- This is the sliding half of a bar that spans a window frame and is set to length once, by hand.
- Datum: the sleeve's far end, measured back along the bar; y outdoors from its centre.
- It slides over a 43 x 29 mm tube with R3.5 corners. The tube's end lies 1.5 mm in at the shortest setting and 251.5 mm in at the longest.
- An M4 screw with a 9 mm washer stands in the tube's outdoor face at mid-height. It moves from 10 to 260 mm in, and must lock any setting.
- At the shortest setting a chain outlet begins 326 mm in and must stay clear.
- A far cap plugs the end; its two 2.2 mm screws sit 24 mm in, at y = 5, top and bottom.
- Side load at the far end: 19 N at the shortest setting, 11 N at the longest.
- Indoors, in full view, white; 20,000 a year.

The sleeve must slide 250 mm, lock anywhere and look clean from the room. An aluminium 6063-T6 extrusion gives the constant bore, and only a slot and two holes are cut afterwards.

I make it 312 mm long. That keeps 60.5 mm of overlap at the longest setting, and stops 14 mm short of the chain outlet at the shortest. Outside it is 46 x 32 mm with R5 corners. The 1.2 mm wall leaves 0.3 mm a side round the inner tube. Bending at the longest setting is about 11 N x 255 mm, under 2 MPa, so strength doesn't ask for more wall.

The lock's slot is 4.4 mm wide and 254 mm long, in the outdoor wall where it isn't seen. Its ends stop the screw at both limits of the setting. Six grooves, 0.25 mm deep, run along the front. The outside is painted.

The model, in build123d:

```python
"""Outer sleeve.

X runs along the bar from the sleeve's near end, so the far end, from which the brief measures back, lies at x = 312.
Y points outdoors and Z up, both from the sleeve's centre.
"""

import math
from build123d import *

BAR_H, BAR_D, BAR_R = 46, 32, 5  # sleeve and caps
SLEEVE_WALL = 1.2
SLEEVE_X, SLEEVE_L = 169, 312
SLEEVE_END = SLEEVE_X + SLEEVE_L
FAR_CAP_T = 2.5
GROOVES, GROOVE_PITCH, GROOVE_W, GROOVE_DEEP = 6, 2, 0.9, 0.25
EAR_L = 6.5
BAR_L = SLEEVE_END + FAR_CAP_T + 2 * EAR_L
LENGTH_RANGE = (400 - BAR_L, 650 - BAR_L)
LOCK_X, LOCK_D, LOCK_SLOT = 374.5, 4, 4.4  # length lock: it draws the outdoor walls of sleeve and inner tube together
LOCK_ENDS = [LOCK_X - SLEEVE_X - shift + way * (LOCK_D - LOCK_SLOT) / 2 for shift, way in zip(LENGTH_RANGE, (1, -1))]
TONGUE_Y = 5
FAR_SCREW_IN, ST_CLEAR = 24, 2.4  # from the sleeve's end; clearance for ST2.2 screws
CUT = Mode.SUBTRACT
UP = (Align.CENTER, Align.CENTER, Align.MIN)


def slope(degrees):
    return math.tan(math.radians(degrees))


def post(at, d, w0, w1, draft=0.0, on=Plane.XY, mode=Mode.ADD):
    """A boss or hole of diameter d at height w0 over the plane, which narrows by its draft toward w1."""
    root = Plane(on.from_local_coords((*at, w0)), z_dir=on.z_dir * math.copysign(1, w1 - w0))
    with Locations(root):
        if draft:
            return Cone(d / 2, d / 2 - abs(w1 - w0) * slope(draft), abs(w1 - w0), align=UP, mode=mode)
        return Cylinder(d / 2, abs(w1 - w0), align=UP, mode=mode)


def tube_section(height, depth, radius, wall):
    with BuildSketch() as section:
        RectangleRounded(depth, height, radius)
        RectangleRounded(depth - 2 * wall, height - 2 * wall, radius - wall, mode=CUT)
        groove_r = (GROOVE_W**2 / 4 + GROOVE_DEEP**2) / (2 * GROOVE_DEEP)
        with Locations((GROOVE_DEEP - groove_r - depth / 2, 0)):
            with GridLocations(0, GROOVE_PITCH, 1, GROOVES):
                Circle(groove_r, mode=CUT)
    return section.sketch


def sleeve_section():
    return tube_section(BAR_H, BAR_D, BAR_R, SLEEVE_WALL)


with BuildPart() as sleeve:
    extrude(Plane.YZ * sleeve_section(), SLEEVE_L, dir=(1, 0, 0))
    with BuildSketch(Plane.XZ):  # the lock screw's slot; its ends stop the slide
        with Locations((sum(LOCK_ENDS) / 2, 0)):
            SlotCenterToCenter(LOCK_ENDS[0] - LOCK_ENDS[1], LOCK_SLOT)
    extrude(amount=-BAR_D, mode=CUT)
    post((SLEEVE_L - FAR_SCREW_IN, TONGUE_Y), ST_CLEAR, -BAR_H, BAR_H, mode=CUT)

result = sleeve.part
```
